- Carries two folding blades and drives them from a rotor shaft.
- Datum: rotor axis at the arm's top face; z up.
- Shaft head: 3.4 mm round, flats 2.8 apart, z = 2.38 to 6.8, with an M1.6 thread in its top for a 3 mm screw (head 3.2 across).
- Bearing tube round the shaft: 5.9 across, up to z = 2.3. It stands in a dish 2.0 deep, with a floor radius of 4.6.
- Blades: roots 2.2 thick, 3.1 radius, pivots at x = ±6.6. Folded, both lie to the same side of the hub, so each must swing 90° either way.
- A separate top plate, underside at z = 8.4, brings 3.0 mm pivot pins that end at z = 5.5. Screws of 1.4 x 4 mm enter the pins from below.
- Each blade pulls outward with about 13 N at 8,200 rpm. Torque up to 8.2 mN m.
- 400,000 a year.

Blade pull and crash blows ask for a tough plastic, so the hub is nylon, injection moulded.

Its base is a plate of 20.6 x 9 mm, 1.6 mm thick. The blades lie on it at z = 6.0, which leaves them 2.4 mm for their 2.2 mm roots, so they swing freely. Each pivot pin stands in a seat 0.5 mm deep and is thus held at both ends against the 13 N. A round core and two ribs carry the top plate at the right height.

The socket for the shaft's head is 3.58 mm round with flats 2.96 mm apart, so the flats take the torque. Above it, a 1.0 mm web lies under the screw's head, and the screw still reaches 2.0 mm into the shaft.

Below the base, an 8 mm stem with a 6.3 mm bore reaches down over the bearing tube to z = -1.5. It clears the tube by 0.2 mm and the dish's floor by 0.5 mm, and keeps grass and hair away from the bush.

CAD program (CadQuery, mm):

```python
"""Propeller hub."""

from math import radians, tan
import cadquery as cq

DRAFT = 1.0
PIN_DRAFT = 0.6
CLEAR_D = 1.6
END_PLAY = 0.08  # between the upper bush and the shaft's head
SHAFT_HEAD_D = 3.4
SHAFT_FLATS = 2.8
SHAFT_TOP = 6.8
BUSH_L = 2.5
BUSH_Z = (-7.3, -0.2)
SHAFT_NECK = BUSH_Z[1] + BUSH_L + END_PLAY
HUB_PLAN = [(10.3, 2.3), (8.4, 3.7), (0, 4.5)]
HUB_STEM_D = 8
HUB_SKIRT_D = 6.3
HUB_FOOT = -1.5
HUB_UNDER = 4.4
HUB_DECK = 6.0
HUB_LID = 8.4
HUB_BLOCK = 3.2
HUB_RIB = 1.0
HUB_CORE_D = 5.8
HUB_SEAT = 7.8
HUB_SCREW_D = 1.6
HUB_HEAD_D = 3.5
BLADE_PIVOT = 6.6
BLADE_PIN_D = 3.0
PIN_FOOT = HUB_DECK - 0.5  # each blade's pin stands in a seat in the hub


def slope(angle):
    return tan(radians(angle))


def pin(z0, z1, d, draft=PIN_DRAFT):
    """An upright round of diameter d at z0, which narrows toward z1 by its draft."""
    h = abs(z1 - z0)
    return cq.Solid.makeCone(d / 2, d / 2 - h * slope(draft), h, cq.Vector(0, 0, z0), cq.Vector(0, 0, z1 - z0))


def hub_plan():
    return [
        *HUB_PLAN,
        *((-x, y) for x, y in HUB_PLAN[-2::-1]),
        *((-x, -y) for x, y in HUB_PLAN),
        *((x, -y) for x, y in HUB_PLAN[-2::-1]),
    ]


def make_hub():
    deck = (
        cq.Workplane("XY", origin=(0, 0, HUB_UNDER))
        .polyline(hub_plan())
        .close()
        .extrude(HUB_DECK - HUB_UNDER)
        .edges("|Z")
        .fillet(2)
        .faces("<Z")
        .edges()
        .chamfer(0.4)
    )
    ribs = (
        cq.Workplane("XY", origin=(HUB_BLOCK - HUB_RIB / 2, 0, HUB_DECK))
        .placeSketch(cq.Sketch().rect(HUB_RIB, 8).vertices().fillet(0.4))
        .extrude(HUB_LID - HUB_DECK, taper=DRAFT)
        .mirror("YZ", (0, 0, 0), union=True)
    )
    socket = (
        cq.Workplane("XY", origin=(0, 0, SHAFT_NECK))
        .rect(SHAFT_FLATS + 0.16, 2 * SHAFT_HEAD_D)
        .extrude(SHAFT_TOP - SHAFT_NECK, taper=PIN_DRAFT)
        .intersect(cq.Workplane(obj=pin(SHAFT_NECK, SHAFT_TOP, SHAFT_HEAD_D + 0.18)))
    )
    return (
        deck.union(cq.Workplane(obj=pin(HUB_DECK, HUB_LID, HUB_CORE_D)))
        .union(ribs)
        .union(cq.Workplane(obj=pin(HUB_UNDER, HUB_FOOT, HUB_STEM_D + 0.1)))
        .cut(cq.Workplane(obj=pin(HUB_FOOT, SHAFT_NECK + 0.3, HUB_SKIRT_D)))
        .cut(socket)
        .cut(cq.Workplane(obj=pin(SHAFT_NECK + 0.2, SHAFT_NECK + 0.9, SHAFT_HEAD_D + 1, 45)))
        .faces(">Z")
        .workplane(origin=(0, 0, HUB_LID))
        .cboreHole(HUB_SCREW_D + 0.2, HUB_HEAD_D, HUB_LID - HUB_SEAT, HUB_LID - SHAFT_TOP + 0.1)
        .faces(">Z")
        .workplane(offset=HUB_DECK - HUB_LID, origin=(0, 0, HUB_LID))
        .pushPoints([(BLADE_PIVOT, 0), (-BLADE_PIVOT, 0)])
        .cboreHole(CLEAR_D, BLADE_PIN_D + 0.1, HUB_DECK - PIN_FOOT, HUB_DECK - HUB_UNDER + 1)
    )


result = make_hub()
```
